Between two neighbouring fan bays we need an upright that keeps the modules apart and guides them as they slide in by hand.

Positions: x from the middle between the bays, y inward from the opening, z up from the bay floor.

- Modules: 84 mm wide, 94 mm high, about 1 kg, their facing sides at x = ±1.75.
- Floor and roof: 1 mm sheets, the floor's top at z = 0, the roof's underside at z = 94.6. Both have slots 12.4 x 1.3 mm at x = 1, y = 40 and 120.
- Depth available: 160 mm.

Side play of a module should stay between 0.5 and 1.2 mm; its outer side has 0.35 mm. Hands reach into the opening during a swap. Dry indoor air. Yearly need: 16,000.

With 0.35 mm on the outer side, I want about 0.25 mm here, so the divider must act 3 mm thick. Solid 3 mm sheet would be heavy for guiding a 1 kg module. I use a 1 mm web and build up the thickness only where the modules touch.

At the opening, the edge is curled into an open hem, 3 mm thick. Its round nose leads the module in and spares the fingers. Further in, four dimples, 2 mm high, bring the web's other side out to the same line. Total play is then 0.6 mm.

The web is 94.6 mm high, so it also spaces roof from floor. Two 12 mm tabs at top and bottom enter their slots and stand 1.5 mm through.

It is DC01 steel from a progressive die with a curling station, zinc plated afterwards so that the curled edge is covered too.

CAD program (CadQuery, mm):

```python
"""Fan divider."""

import cadquery as cq

TM = 1.0
FAN_H = 94
FAN_L = 160
ROOF_Z = FAN_H + 0.6
DIVIDER_TABS = (40, 120)
SMALL_TAB = 12
SMALL_TAB_L = 2.5


def dimples(body, places, face_x, h=2, top=6):
    """Embossed guides, standing toward -x on the face at face_x; the places give their y and z."""
    cone = cq.Solid.makeCone(
        top / 2 + h, top / 2, h, cq.Vector(0, 0, 0), cq.Vector(-1, 0, 0)
    )
    cones = cq.Workplane("XY").pushPoints(places).eachpoint(lambda loc: cone.moved(loc))
    return body.union(cones.translate((face_x, 0, 0))).cut(
        cones.translate((face_x + TM, 0, 0))
    )


# The web, with an open hem, three sheets thick, whose nose points out of the opening.
divider = (
    cq.Workplane("XY")
    .moveTo(1.5 * TM, FAN_L - 4)
    .lineTo(1.5 * TM, 1.5 * TM)
    .threePointArc((0, 0), (-1.5 * TM, 1.5 * TM))
    .lineTo(-1.5 * TM, 1.5 * TM + 6)
    .lineTo(-0.5 * TM, 1.5 * TM + 6)
    .lineTo(-0.5 * TM, 1.5 * TM)
    .threePointArc((0, 0.5 * TM + 0.5 * TM), (0.5 * TM, 1.5 * TM))
    .lineTo(0.5 * TM, FAN_L - 4)
    .close()
    .extrude(ROOF_Z)
)

tabs = (
    cq.Workplane("XY", origin=(0, 0, -SMALL_TAB_L))
    .pushPoints([(TM, y) for y in DIVIDER_TABS])
    .rect(TM, SMALL_TAB)
    .extrude(ROOF_Z + 2 * SMALL_TAB_L)
)
divider = divider.union(tabs)

divider = dimples(divider, [(0, y, z) for y in (70, 145) for z in (20, 74)], TM / 2)

result = divider
```
